- Holds two cameras in the neck of a serving robot, one looking ahead and one at the floor in front.
- Datum: the lower of two M4 threads, 12 mm apart vertically, in the upright front face of the head's metal bracket.
- Wide-angle camera, 24 x 24 x 12 mm, 18 g: centre of its back 17.6 mm forward and 110.8 mm up, looking 22.5° above level.
- Depth camera, 82 x 14 x 14 mm, 38 g: centre of its back 29.3 mm forward and 68.9 mm up, looking 29.7° below level. Its rear socket starts 25 mm to one side of centre.
- Each camera has two M3 threads in its back, 16 mm apart across the robot.
- Shock: 10 g. The angles must hold.
- Dry, inside covers. 2,000 a year.

Both cameras and the fixing face lie on one middle line and differ only in tilt, so a single strip with two bends sets all three faces. The bends are about 30° above the foot and 52° between the cameras. Every hole is placed in the flat blank, and the bends alone set the viewing angles. The depth camera's two holes end only 3 mm short of the upper bend, where twice the thickness, 3.8 mm, is the usual least, so bending could pull them oval if they had their full size in the blank. I have them pierced at 2.5 mm in the blank and drilled out to 3.4 mm after bending, which makes them round again.

The strip is 28 mm wide. That takes the 16 mm screw pitch with 6 mm from hole centre to edge, and it stays well clear of the depth camera's socket.

I use 1.9 mm galvanised sheet, which needs no further coat indoors. At 10 g the cameras put about 0.39 N m on the section through the upper foot screw, and the 51 g of strip above it adds 0.28 N m. With 14 mm³ there, the 0.67 N m makes 48 MPa, so the strip doesn't take a set.

The foot's two M4 holes lie one above the other, so the bracket can't turn about a single screw.

The part in CadQuery (millimetres):

```python
"""Camera bracket, drawn where it sits in the robot.

The origin is on the floor under the middle of the robot's base; the robot faces -y, and z is up.
The brief's datum is at (0, -194.35, 811). HEAD is the plane of the screen on the robot's head.
"""

import math
import cadquery as cq

HEAD_Y, HEAD_Z, HEAD_LEAN = -181, 1054, 22.5
NECK_LIP, NECK_CHIN = (-245, 877), (-237, 863)  # y and z of the ends of the neck's face that the depth camera looks through
LENS_AT = 134
SHEET = 1.9
TUBE_BACK_Y = -188
MAST_T = 6.35
MAST_FRONT_Y = TUBE_BACK_Y - MAST_T
CAMERA_SCREW_PITCH = 16
CAMERA_SET = 22
DEPTH_CAMERA, DEPTH_SET = (82, 14, 14), 6
CAMERA_BRACKET_W, CAMERA_BOLTS_Z = 28, (811, 823)
CLEARANCE = {3: 3.4, 4: 4.5, 5: 5.5, 6: 6.6, 8: 9, 10: 10.5}
HEAD = cq.Plane((0, HEAD_Y, HEAD_Z), (1, 0, 0), (0, -math.cos(math.radians(HEAD_LEAN)), math.sin(math.radians(HEAD_LEAN))))


def shifted(plane, *move):
    """The plane moved by (x, y, z) in its own axes."""
    return cq.Plane(plane.toWorldCoords(move), plane.xDir, plane.zDir)


def on_head(up, out):
    """y and z of a point given up the screen and out of it."""
    point = HEAD.toWorldCoords((0, up, out))
    return point.y, point.z


def eye_plane():
    """The face under the neck's nose, which the depth camera looks through."""
    (lip_y, lip_z), (chin_y, chin_z) = NECK_LIP, NECK_CHIN
    return cq.Plane((0, (lip_y + chin_y) / 2, (lip_z + chin_z) / 2), (1, 0, 0), (0, chin_z - lip_z, lip_y - chin_y))


def crossing(first, second):
    """y and z of the line where two planes that run along x meet."""
    a, b = first.zDir, second.zDir
    d, e = a.dot(first.origin), b.dot(second.origin)
    det = a.y * b.z - a.z * b.y
    return (d * b.z - e * a.z) / det, (a.y * e - b.y * d) / det


# The front faces of the sheet's three flats
FISHEYE = shifted(HEAD, 0, -LENS_AT, -CAMERA_SET)
DEPTH_EYE = shifted(eye_plane(), 0, 0, -DEPTH_SET - DEPTH_CAMERA[2])
FOOT = cq.Plane((0, MAST_FRONT_Y - SHEET, 0), (1, 0, 0), (0, -1, 0))
CAMERA_SCREWS = [(side * CAMERA_SCREW_PITCH / 2, 0) for side in (1, -1)]


def skin(depth):
    """y and z of the sheet's corners, from the top down, at a depth behind its front."""
    upper, lower, foot = [shifted(plane, 0, 0, -depth) for plane in (FISHEYE, DEPTH_EYE, FOOT)]
    return [
        on_head(14 - LENS_AT, -CAMERA_SET - depth),
        crossing(upper, lower),
        crossing(lower, foot),
        (foot.origin.y, CAMERA_BOLTS_Z[0] - 7),
    ]


front, back = skin(0), skin(SHEET)
bracket = cq.Workplane("YZ").polyline(front + back[::-1]).close().extrude(CAMERA_BRACKET_W / 2, both=True)

# The bends, 2 inside; the upper one closes to the back and the lower one to the front
for corner, radius in ((back[1], 2), (front[1], 2 + SHEET), (front[2], 2), (back[2], 2 + SHEET)):
    bracket = bracket.edges(cq.selectors.NearestToPointSelector((0, *corner))).fillet(radius)

# The depth camera's two holes are pierced at 2.5 in the blank and drilled to this size after bending
for seat in (FISHEYE, DEPTH_EYE):
    bracket = bracket.cut(cq.Workplane(seat).pushPoints(CAMERA_SCREWS).circle(CLEARANCE[3] / 2).extrude(-SHEET))
bracket = bracket.cut(
    cq.Workplane(FOOT).pushPoints([(0, z) for z in CAMERA_BOLTS_Z]).circle(CLEARANCE[4] / 2).extrude(-SHEET)
)

result = bracket
```
